- Sits on the end of a tilting shaft, joins it to a gripper's neck, and ends the tilt in one direction.
- Datum: the shaft's axis, with x and y across it.
- Shaft: a collar 60 mm across with a flat face, its edge chamfered 1 mm; from it stands a spigot 24 mm across and 8 mm long, with air tubes through its bore.
- Neck: thin steel sheets, 34 mm wide over all and 44 mm long, standing on the far face. Their farthest corner is 29.9 mm from the axis. The tubes come out between them.
- Stop: the tip of a fixed M6 screw at x = -42, y = 0 mm, 4 mm from the collar's face. It points toward -y. The plate must meet it squarely and turn away from it by 180 degrees.
- Loads: 9.7 N m against the stop; about 100 N m of bending from neck to shaft.
- Both neighbours are weldable steel. 200 a year.

One flat piece can do both jobs: a disc under the neck and a lug for the stop. I cut it from 8 mm S235, as thick as the spigot is long, so the spigot ends flush.

The disc is 60 mm across, which matches the collar and just holds the neck's farthest corner. But the two rims are flush, and the collar's 1 mm chamfer alone is too small a groove for the 3 mm weld that must join them. So the disc's rim has a 3 mm chamfer at 45 degrees on the collar's side. It ends at the lug, under which the weld lies in the corner between lug and collar. A weld that fills this groove, 60 mm across outside and 54 mm inside, sees about 14 MPa from 100 N m. The 24.3 mm bore slips over the spigot and centres the plate for welding.

The lug reaches 48 mm from the axis, 6 mm past the screw's centre, and its contact edge lies on y = 0, so the tip meets it squarely. The force there is 9.7 / 0.042 = 231 N. The lug widens from 12 mm at its end to about 15 mm where it leaves the disc. Bending there is 231 x 12 mm, or about 9 MPa.

The model, in CadQuery:

```python
"""Stop plate. Its lug meets the fixed screw that ends the tilt in one direction. The face at z 0 lies on the collar."""

import cadquery as cq

TILT_D = 60
STOP_PLATE_T = 8
STOP_X = -42
LUG_W = 12
WELD_GROOVE = 3  # chamfer of the disc's rim, for the weld to the collar

reach = 6 - STOP_X

lug = (
    cq.Workplane("XY")
    .polyline([(0, 0), (-reach, 0), (-reach, -LUG_W), (0, -LUG_W - 8)])
    .close()
    .extrude(STOP_PLATE_T)
)
lug = lug.edges("|Z").edges("<X").edges(">Y").fillet(2)
lug = lug.edges("|Z").edges("<X").edges("<Y").fillet(5)

result = (
    cq.Workplane("XY")
    .circle(TILT_D / 2)
    .extrude(STOP_PLATE_T)
    .faces("<Z")
    .edges()
    .chamfer(WELD_GROOVE)
    .union(lug)  # added after the chamfer, which ends at the lug
    .faces(">Z")
    .workplane(origin=(0, 0, 0))
    .hole(2 * 12.15)
)
```
